A guide shoe floats 10 µm off a steel rail, and two disc magnets, 25 mm across and 7 thick, pull it there. Design what holds each magnet in the shoe.

The pull should come to about 490 N per magnet with its front face some 0.2 mm behind the shoe's bearing pads. It must be adjustable while the shoe is afloat, and then stay put. A nylon-tipped M5 screw in the shoe can press on the holder from above, 12 mm behind the pads.

The shoe is 24 mm thick there, and between its pads there is room for a hole of up to 34 mm. The bridge's end face is 30 mm behind the pads, so a spanner must work in the 6 mm between shoe and bridge. Cleanroom, no grease. 80 a year.

The holder has to carry the magnet, strengthen its pull and move it finely. A steel pot does all three. Its wall, about 3.4 mm thick round the magnet but only 2.5 mm at the root of its thread, leads the field back to the rail, which an aluminium holder couldn't do.

It is turned from free-cutting steel, with an M32 × 1.5 thread along its whole 23.5 mm. A tenth of a turn moves it 0.15 mm, and the nylon-tipped screw locks the thread without marking it. The bore is 25.2 mm wide, for glue, and 7.1 mm deep, so the brittle magnet stays 0.1 mm behind the rim.

On the back stands a hexagon, 10 mm across flats and only 5 mm high. With the rim 0.12 mm behind the pads it ends 1.4 mm short of the bridge, and a thin spanner reaches it from the side. Nickel plating, 8 µm thick, protects the steel.

CAD program (FreeCAD, mm):

```python
"""Magnet holder. A threaded steel pot, open at z = 0. Its depth behind the pads sets the preload; a nylon-tipped screw locks it."""

import math

import FreeCAD as App
import Part
from FreeCAD import Vector

HOLDER_D = 32
HOLDER_L = 23.5
HOLDER_BEVEL = 1
HOLDER_HEX = 10
HOLDER_HEX_L = 5
PRELOAD_D, PRELOAD_T, PRELOAD_GLUE = 25, 7, 0.1


def hexagon(across, z=0):
    r = across / 2 / math.cos(math.radians(30))
    corners = [
        Vector(r * math.cos(math.radians(a)), r * math.sin(math.radians(a)), z)
        for a in range(0, 360, 60)
    ]
    return Part.Face(Part.makePolygon([*corners, corners[0]]))


holder = Part.makeCylinder(HOLDER_D / 2, HOLDER_L)
rims = [e for e in holder.Edges if isinstance(e.Curve, Part.Circle)]
holder = holder.makeChamfer(HOLDER_BEVEL, rims)
holder = holder.fuse(hexagon(HOLDER_HEX, HOLDER_L).extrude(Vector(0, 0, HOLDER_HEX_L)))
holder = holder.cut(Part.makeCylinder(PRELOAD_D / 2 + PRELOAD_GLUE, PRELOAD_T + PRELOAD_GLUE))

result = holder.removeSplitter()
Part.show(result)
```
